Front body cover for a low warehouse robot, 500 a year. Distances are forward from the wheel axis, sideways from the midline, and up from the floor.

It rests on four posts with M5 threads, 150 mm high, at 68/±275 and 330/±304. The base plate inside ends at 349.5 to the sides and 486.5 forward. At each side half a wheel must be covered: 160 mm across, axis 80 up, outermost point 356, rising 10 mm. A turning table passes 200 mm up.

It has to show a control panel bonded behind it, 536 mm wide, from 47 to 99 mm up, and a 16 mm light band round both corners from 47 mm up. A bumper is bonded on below, its switch lead entering at 140. A scanner with a 46 mm square body stands up through the top at 436. There's a radio antenna underneath. Fitters need wide access from above, and must slide the cover off forward.

With an antenna underneath the cover can't be metal. At 500 a year a part this large suits thermoforming, which needs only a one-sided mould. I form it from 5 mm ABS sheet, and paint it. The formed surface is 1.5 to 1.8 times its footprint, so the sheet ends up about 3 mm thick on average. The process asks for 3° of draft and round outer edges, here 7 mm.

The sides run at 354 mm, which is less than the wheels reach, so each side swells to 364 mm in an arch. Its hood rises to 190 mm: 17 mm clear inside above a raised wheel, and 10 mm below the table. The cover ends at the arches' crowns, so it's open there and slides off forward past the wheels. Each arch's front flank leans by 3° too, up to where the arch's curve leans as much, at about 69 mm. Upright to the curve's start at 62 mm, it would have no draft at all. The lean brings its foot about 2 mm forward, to 0.4 mm from the bumper's end at 117, so I ask the bumper's designer to start it 2 mm further forward.

A router then cuts the panel's window, the light slots, the wheel openings and a lead hole in each side. It also opens most of the top for access. What stays is a ledge 24 mm wide for separate lids, with the post holes in it, and a notch for the scanner.

The part in build123d (millimetres):

```python
"""Front shell."""

import functools
import math
from build123d import *

SKIN = 3  # wall of all covers
HALF_W, HALF_L = 354, 491  # shell at its lower edge
END_R, CORNER_R = 700, 120
DRAFT = 3
EDGE_R = 7  # the hot sheet needs round edges
SEAM = 1  # each cover stops this far from the middle
SKIRT_Z, SHOULDER_Z, TOP_Z = 27, 127, 153
SHOULDER_SLOPE = 45
DECK_Z = TOP_Z + SKIN
DECK_INSET = {"front": (35, 38), "rear": (35, 21)}  # from the skirt: at the sides, at the end
LEDGE = 24  # shell under the deck's edge
BROW_Z = {"front": 150, "rear": 143}  # the end wall rises to here, where it replaces the shoulder
BROW_HALF = {"front": 142, "rear": 296}
BROW_SLOPE = 35
CREASE_DEPTH = 2.2  # the front shoulder steps in above this line
CREASE = [(0, 144), (128, 144), (172, 133), (HALF_L + 20, 133)]
ARCH_Y, ARCH_Z, ARCH_R = 364, 62, 110
ARCH_FLARE, HOOD_R = 28, 128
HOOD_Y, HOOD_SLOPE = 290, 35  # foot of the hood's inner face
HOOD_CLEAR = 98  # the deck's notch at each hood
OPENING_Z, OPENING_R = 77, 86
WINDOW_Z, WINDOW_HALF, WINDOW_CORNER = 47, 268, 6
WINDOW_TOP = {"front": 99, "rear": 137}
LIGHT_X, LIGHT_RAKE, LIGHT_H = 260, 17, 16
ROUTER_R = 3  # corners of routed openings
SCANNER_X, SCANNER_CUT = 436, 56
BUMPER_Z = 25
BUMPER_H = 21
LEAD_HOLE = (140, 6)  # for the ribbon's lead: place and diameter
COVER_SCREWS = {"front": [(68, 275), (330, 304), (330, -304), (68, -275)], "rear": [(152, 309), (418, 225), (418, -225), (152, -309)]}


def tan(degrees):
    return math.tan(math.radians(degrees))


def cos(degrees):
    return math.cos(math.radians(degrees))


def sin(degrees):
    return math.sin(math.radians(degrees))


def corner(end_inset=0):
    """Centre of the plan's corner arc, and the angle at which the end arc takes over."""
    y = HALF_W - CORNER_R
    angle = math.degrees(math.asin(y / (END_R - CORNER_R)))
    return HALF_L - end_inset - END_R + (END_R - CORNER_R) * cos(angle), y, angle


def plan(inset, start=-60, shift=0):
    """Half of the body seen from above, inset from the skirt; shift draws the end further in."""
    x, y, angle = corner(shift)
    half, r = HALF_W - inset, CORNER_R - inset
    tx, ty = x + r * cos(angle), y + r * sin(angle)
    with BuildSketch() as sketch:
        with BuildLine():
            Polyline((x, half), (start, half), (start, -half), (x, -half))
            RadiusArc((x, -half), (tx, -ty), -r)
            ThreePointArc((tx, -ty), (HALF_L - shift - inset, 0), (tx, ty))
            RadiusArc((tx, ty), (x, half), -r)
        make_face()
    face = sketch.face()
    return face if face.normal_at().Z > 0 else -face


def wall_inset(z):
    return (z - SKIRT_Z) * tan(DRAFT)


def slope_body(z, slope, depth, low):
    """What lies under a slope that starts on the wall at z, taken depth below the outside."""
    inset = wall_inset(z) + depth / cos(slope) - (z - low) * tan(slope)
    with BuildPart() as body:
        extrude(Pos(0, 0, low) * plan(inset, start=-160), amount=DECK_Z + 4 - low, taper=slope)
    return body.part


def arch_body(depth, low):
    """The wheel arch on +y: a flared horseshoe that runs into a hood."""
    face_y = ARCH_Y - wall_inset(ARCH_Z)
    r = ARCH_R - depth / cos(ARCH_FLARE)
    hood_r = HOOD_R - depth
    flare_y = face_y - (hood_r - r) / tan(ARCH_FLARE)
    section = [(0, face_y + 6), (r - 6 * tan(ARCH_FLARE), face_y + 6), (hood_r, flare_y), (hood_r, HOOD_Y - 30), (0, HOOD_Y - 30)]
    lean = math.degrees(math.asin(sin(DRAFT) / cos(ARCH_FLARE)))  # gives the flared flanks their full draft
    legs = [Plane((0, 0, ARCH_Z), x_dir=(cos(lean), 0, side * sin(lean)), z_dir=(-side * sin(lean), 0, cos(lean))) for side in (1, -1)]
    with BuildPart() as arch:
        with BuildSketch(legs[0]):
            Polygon(*section[::-1], align=None)
        revolve(axis=Axis((0, 0, ARCH_Z), (0, -1, 0)), revolution_arc=180 - 2 * lean)
        for leg in legs:  # each runs on straight from the end of the curve
            with BuildSketch(leg.offset(-ARCH_Z)):
                Polygon(*[(-x, y) for x, y in section[1:4]], *section[3:0:-1], align=None)
            extrude(amount=ARCH_Z, dir=leg.z_dir)
        split(bisect_by=Plane.XY.offset(low))
        split(bisect_by=Plane((0, ARCH_Y - depth / cos(DRAFT), SKIRT_Z), z_dir=(0, -cos(DRAFT), -sin(DRAFT))))
        split(bisect_by=Plane((0, HOOD_Y + depth / cos(HOOD_SLOPE), TOP_Z), z_dir=(0, cos(HOOD_SLOPE), -sin(HOOD_SLOPE))))
    return arch.part


@functools.cache
def shell_core(end):
    """The solid shape of a shell half with sharp edges, one edge radius below its outside. It runs on past skirt and seam."""
    depth, low = EDGE_R, SKIRT_Z - 12
    with BuildPart() as brow:
        with BuildSketch(Plane.YZ.offset(HALF_L - 130)):
            foot = BROW_HALF[end] - depth / cos(BROW_SLOPE) + 20 * tan(BROW_SLOPE)
            with Locations((0, SHOULDER_Z - 20)):
                Trapezoid(2 * foot, 60, 90 - BROW_SLOPE, align=(Align.CENTER, Align.MIN))
        extrude(amount=160)
    with BuildPart() as shoulder:  # what the shoulder takes off the wall
        with Locations((-40, 0, SHOULDER_Z - 10)):
            Box(HALF_L + 60, 2 * HALF_W + 40, TOP_Z - SHOULDER_Z + 12, align=(Align.MIN, Align.CENTER, Align.MIN))
        add(slope_body(SHOULDER_Z, SHOULDER_SLOPE, depth, SHOULDER_Z - 15), mode=Mode.SUBTRACT)
    with BuildPart() as crease:
        with BuildSketch(Plane.XZ):
            Polygon((-40, CREASE[0][1]), *CREASE[1:], (CREASE[-1][0], TOP_Z + 2), (-40, TOP_Z + 2), align=None)
        extrude(amount=HALF_W + 20, both=True)
        add(Pos(0, 0, -depth) * crease.part, mode=Mode.REPLACE)
        add(slope_body(SHOULDER_Z, SHOULDER_SLOPE, depth + CREASE_DEPTH, SHOULDER_Z - 15), mode=Mode.SUBTRACT)
    cuts = [shoulder.part - brow.part] + ([crease.part - brow.part] if end == "front" else [])
    with BuildPart() as body:
        extrude(Pos(0, 0, low) * plan(wall_inset(low) + depth / cos(DRAFT), start=-30), amount=TOP_Z - depth - low, taper=DRAFT)
        add(slope_body(BROW_Z[end], SHOULDER_SLOPE, depth, 0), mode=Mode.INTERSECT)
        for cut in cuts:
            add(cut, mode=Mode.SUBTRACT)
        arch = arch_body(depth, low)
        add([arch, Rot(0, 0, 180) * arch])
        split(bisect_by=Plane.YZ.offset(-20))
    return body.part


def shell_body(end, depth, low):
    """The same with round edges, depth below the outside, from height low up."""
    with BuildPart() as body:
        add(shell_core(end))
        offset(amount=EDGE_R - depth, kind=Kind.ARC)
        split(bisect_by=Plane.XY.offset(low))
    return body.part


def deck_outline(end, inset=0):
    """A deck seen from above, or with an inset the opening under it. It keeps clear of both wheel hoods."""
    side, tip = DECK_INSET[end]
    with BuildSketch() as sketch:
        add(plan(side + inset, shift=tip - side))
        with Locations((0, HOOD_Y + 47 - inset), (0, -HOOD_Y - 47 + inset)):
            RectangleRounded(2 * (HOOD_CLEAR + inset), 100, 12 + inset, mode=Mode.SUBTRACT)
    return sketch.sketch


def shell_opening(end):
    with BuildSketch() as sketch:
        add(deck_outline(end, LEDGE))
        with Locations((SCANNER_X - 10, 0)):
            Rectangle(SCANNER_CUT + 20, SCANNER_CUT)
        fillet([v for v in sketch.vertices() if v.X > SCANNER_X + SCANNER_CUT / 2 - 1 or abs(abs(v.Y) - HALF_W + DECK_INSET[end][0] + LEDGE) < 0.01 and v.X < LIGHT_X], ROUTER_R + 2)
    return sketch.sketch


def light_slot(play=0):
    """The slot of a corner light, seen from the side."""
    low, high = WINDOW_Z + play, WINDOW_Z + LIGHT_H - play
    with BuildSketch() as sketch:
        Polygon((LIGHT_X + 2.4 * play, low), (HALF_L + 10, low), (HALF_L + 10, high), (LIGHT_X + LIGHT_RAKE + 0.4 * play, high), align=None)
        fillet(sketch.vertices().sort_by(Axis.X)[:2], ROUTER_R - play)
    return sketch.sketch


end = "front"

with BuildPart() as shell:
    add(shell_body(end, 0, SKIRT_Z))
    add(shell_body(end, SKIN, SKIRT_Z - 7), mode=Mode.SUBTRACT)
    split(bisect_by=Plane.YZ.offset(SEAM))
    with BuildSketch(Plane.XY.offset(TOP_Z - SKIN - 1)):
        add(shell_opening(end))
        with Locations(*COVER_SCREWS[end]):
            Circle(3)
    extrude(amount=SKIN + 2, mode=Mode.SUBTRACT)
    with BuildSketch(Plane.XZ.offset(HALF_W - 4), Plane.XZ.offset(-ARCH_Y - 4)):
        with Locations((0, OPENING_Z)):
            Circle(OPENING_R)
    extrude(amount=ARCH_Y - HALF_W + 8, mode=Mode.SUBTRACT)
    with BuildSketch(Plane.XZ):
        add(light_slot())
        with Locations((LEAD_HOLE[0], BUMPER_Z + BUMPER_H / 2)):
            Circle(LEAD_HOLE[1] / 2)
    extrude(amount=ARCH_Y, both=True, mode=Mode.SUBTRACT)
    with BuildSketch(Plane.YZ.offset(HALF_L - 80)) as window:
        with Locations((0, WINDOW_Z)):
            Rectangle(2 * WINDOW_HALF, WINDOW_TOP[end] - WINDOW_Z, align=(Align.CENTER, Align.MIN))
        fillet(window.vertices().group_by(Axis.Y)[-1], WINDOW_CORNER)
    extrude(amount=90, mode=Mode.SUBTRACT)

result = shell.part
```
